Two 22 mm cable trunks roll round the robot's base column as it turns. We need the cover for one side of that space, removable while the turret stays on.

Heights are from the base's underside, and angles run anticlockwise from the front. The base has a rim of 304 mm outside diameter between heights 17 and 37, standing on a flange at 17. It has M4 threads at 230°, 285° and 340°, height 27. The opposite cover occupies 5° to 183.75°. Cables enter through an opening from 152° to 208°, heights 45 to 137, and a box outside it comes in to a radius of 154.5 mm. The box is screwed to four posts that pass through the opening, and can be drawn back. M16 bolts on a 280 mm square hold the flange down, with their heads up to height 34.5. The turning parts reach a radius of 148 mm from height 223 upward, and the shoulder sweeps over above 260.

The load is rubbing cables and a leaning hand. Indoors, dusty; 300 a year.

A rolled sheet follows the rim and gives the trunks a smooth wall. I use 2 mm DC01, laser-cut flat with its holes and then rolled to a 152 mm inside radius. Its outside is at 154 mm, which leaves the box 0.5 mm.

It runs from 184.25° round to 3°. That leaves a 2° gap at the front seam, about 5 mm, and 0.5° at the rear one. Because it covers slightly less than half a turn, it comes off sideways, once the box is unscrewed and drawn back. Slid out by 35 mm, it is past the box's posts and not yet at the flange's bolts. There it is lifted 20 mm to pass over their heads, which leaves 8 mm under the shoulder.

It stands on the flange and is 215 mm high, so its top is at 232. There it overlaps the turning parts by 9 mm, with 4 mm between them, and hides the gap without touching. The cable opening takes a notch out of the rear edge, from the seam to 208°.

Three 5 mm holes give the M4 screws some play on a rolled part. The cut edges are broken by 0.3 mm by brushing, as the sheet is too large to tumble.

The part in CadQuery (millimetres):

```python
"""Drum guard."""

import cadquery as cq

BASE_T = 17
GUARD_R, GUARD_H, SHEET = 152, 215, 2
GUARD_BREAK = 0.3  # its cut edges are brushed
GUARD_SEAM, GUARD_GAP, GUARD_BUTT = 4, 2, 0.5  # degrees: the front seam, its gap, and the gap of the seam opposite
GUARD_ARC = 180 - (GUARD_GAP + GUARD_BUTT) / 2
NEAR_GUARD_START = GUARD_SEAM + 180 + GUARD_BUTT / 2
NEAR_GUARD_SCREWS = (230, 285, 340)
GUARD_SCREW_Z = 27
GUARD_WINDOW_HALF, GUARD_WINDOW_LOW, GUARD_WINDOW_HIGH = 28, 45, 137


def sleeve(bore, d, low, high, start, arc):
    return (
        cq.Workplane("XZ")
        .polyline([(bore / 2, low), (d / 2, low), (d / 2, high), (bore / 2, high)])
        .close()
        .revolve(arc, (0, 0, 0), (0, 1, 0))
        .rotate((0, 0, 0), (0, 0, 1), start)
    )


window = sleeve(
    GUARD_R, 3 * GUARD_R, GUARD_WINDOW_LOW, GUARD_WINDOW_HIGH, 180 - GUARD_WINDOW_HALF, 2 * GUARD_WINDOW_HALF
)

guard = (
    sleeve(2 * GUARD_R, 2 * (GUARD_R + SHEET), BASE_T, BASE_T + GUARD_H, NEAR_GUARD_START, GUARD_ARC)
    .cut(window)
    .faces("%CYLINDER")
    .edges()
    .chamfer(GUARD_BREAK)
)

screw_hole = cq.Workplane("YZ", origin=(0, 0, GUARD_SCREW_Z)).circle(5 / 2).extrude(GUARD_R + 5)
for angle in NEAR_GUARD_SCREWS:
    guard = guard.cut(screw_hole.rotate((0, 0, 0), (0, 0, 1), angle))

result = guard
```
